Strain relief inside a plug's cable entry: it presses the cable's sheath onto a fixed saddle, so that a 100 N pull never reaches the terminals.
- Cables are 8 to 13 mm across, with a soft sheath.
- Two posts, 6.5 mm thick, stand 20 mm apart, one each side of the cable. In its lowest position the piece rests on their tops, which are 10 mm above the saddle.
- Screws: 2.9 x 16 mm tapping, driven down into the posts. They need a good hold with the thickest cable too.
- The saddle is a rib 2.2 mm thick across the cable.
- One piece for every cable, used without turning it over.
- 20,000 a year, in a box with live parts.

With the piece down on its posts, 10 mm remains above the saddle, so a flat bar would never touch an 8 mm cable. A tooth on the underside reaches down 4.5 mm and leaves 5.5, enough to bite the thinnest sheath. For a 13 mm cable the clamp stands about 5 mm higher. The screws then still hold 16 - 4 - 5 = 7 mm deep in the posts.

The bar is 27 x 7 x 4 mm, with round ends over the posts and 3.2 mm holes. The tooth is 12 mm long at its root and narrows from 2.8 to about 1.5 mm, so it presses on a line above the saddle's rib.

Flame-retardant nylon with 30% glass keeps the bar stiff between its screws. A pocket 2 mm deep in the top cores out the thick place over the tooth, which would otherwise sink. The mould parts at the underside.

The part in CadQuery (millimetres):

```python
"""Cable clamp."""

import cadquery as cq

CLAMP_X = 10
CLAMP_Z = 17
CLAMP_T = 4
SADDLE_Z = 7
CLAMP_GAP = 5.5

body = cq.Workplane("XY").slot2D(2 * CLAMP_X + 7, 7).extrude(CLAMP_T, taper=1)

# tooth that bites the sheath
tooth = cq.Workplane("XY").rect(12, 2.8).extrude(SADDLE_Z + CLAMP_GAP - CLAMP_Z, taper=8)

pocket = cq.Workplane("XY", origin=(0, 0, CLAMP_T)).rect(11, 2.4).extrude(2 - CLAMP_T, taper=2)

holes = (
    cq.Workplane("XY")
    .pushPoints([(-CLAMP_X, 0), (CLAMP_X, 0)])
    .circle(3.2 / 2)
    .extrude(CLAMP_T)
)

result = body.union(tooth).cut(pocket).cut(holes)
```
